- Keeps water and dust out of a drone's motor pod, between its two cast halves.
- Datum: motor axis; x outward along the arm. The seam is flat.
- Seam's outline, half width at x: 27 mm from −185 to −62, 39 from −30 to 30, 22 at 55; straight between, corners rounded by 9 to 20 mm.
- Rims: 3 mm wide along the outline. Closed, they stand 1.0 mm apart, held by stops.
- The arm's tube, 45 mm across, enters at x −185 on the centre line and ends at −88. It is bedded in sealant in both halves, and lies in the lower one before the gasket is laid. The seam must be tight along it too.
- Rinsed with a hose; warm from the electronics inside.
- Opened now and then for repair.
- 80,000 a year.

Cast rims aren't flat enough to seal bare, and the pod must open again, so a foam strip goes between. It is die-cut from self-adhesive closed-cell sheet and stays on one half when the pod is opened.

At 1.5 mm thick it is squeezed by a third in the 1.0 mm gap. It is 4.7 mm wide on a 3 mm rim. Its outer edge is flush with the pod's and the spare 1.7 mm lies inside, so where a hand lays it 1 mm too far in, it still covers 2 mm of the rim.

The tube interrupts the seam, so the strip is a loop left open at that end. Its two straight legs stand 44.6 mm apart, slightly less than the tube's 45 mm, and so press on its sides. That is only 0.2 mm a side, less than a hand's error, so each leg is laid against the tube, not by the rim's edge.

CAD program (CadQuery, mm):

```python
"""Pod gasket. Its two ends press on the tube."""

import cadquery as cq

SEAL_W = 4.7
SEAL_T = 1.5
POD_PLAN = [(-185, 27, 9), (-62, 27, 20), (-30, 39, 20), (30, 39, 14), (55, 22, 12)]


def both(half):
    """A closed outline from its half on the +y side."""
    return [*half, *((x, -y) for x, y in reversed(half))]


plan, mouth = both([(x, y) for x, y, r in POD_PLAN]), POD_PLAN[0][1] - SEAL_W

gasket = cq.Workplane("XY").polyline(plan).close().extrude(SEAL_T)
for x, y, r in POD_PLAN:
    gasket = gasket.edges("|Z").filter(lambda e: abs(e.Center().x - x) < 0.01).fillet(r)

gasket = gasket.faces(">Z").wires().toPending().offset2D(-SEAL_W).cutBlind(-SEAL_T)

# the open end, between the two ends of the seal
opening = cq.Workplane("XY").center(POD_PLAN[0][0], 0).rect(40, 2 * mouth).extrude(SEAL_T)

result = gasket.cut(opening)
```
